- A bearing for one face of a hand-turned focusing ring; there is one on each side of the ring, so 4,000 a year.
- Centred by a fixed 34.4 mm journal.
- The ring's flat aluminium face starts at 38.9 mm diameter and runs out to 48 mm. On the other side lies a fixed flange or a steel shim.
- Pressed with 34 N; half a turn end to end, in light grease.
- The two together should give the ring 0.05 to 0.2 N m of smooth drag.
- On one side a stop dowel sweeps round outside 42.7 mm diameter; stay clear of it.
- 5 to 40 °C, traces of ethanol.

Smooth drag at hand speed suggests a plastic against the anodised ring. Greased acetal has a friction coefficient of about 0.09, still to be tested. The ring rubs between 38.9 and 42 mm, a mean radius of 20.2 mm, so two washers give 2 × 0.09 × 34 × 20.2 N mm, or 0.12 N m, near the middle of the range. Pressure is 34 / 197 = 0.17 MPa, very low for acetal.

The washer is a plain annulus, 42 mm outside, 34.7 inside and 1 mm thick. The 0.3 mm over the journal lets it lie flat, and covers acetal's greater shrinkage in the cold. Even pushed fully to one side, it clears the dowel by 0.2 mm.

Laser cutting from sheet needs no tool and keeps the sheet's even thickness. Tumbling removes the melted edge.

The part in OpenSCAD (millimetres):

```openscad
// Thrust washer.

$fn = 192;

RING_BORE = 34.5;
JOURNAL_D = RING_BORE - 0.1;  // the focusing ring's play on the journal; anodising on both takes 0.04 of it
WASHER_OD = 42;
WASHER_ID = JOURNAL_D + 0.3;
WASHER_T = 1;

eps = 0.01;

module ring(outer, inner, height) {
    difference() {
        cylinder(d = outer, h = height);
        translate([0, 0, -eps])
            cylinder(d = inner, h = height + 2 * eps);
    }
}

ring(WASHER_OD, WASHER_ID, WASHER_T);
```
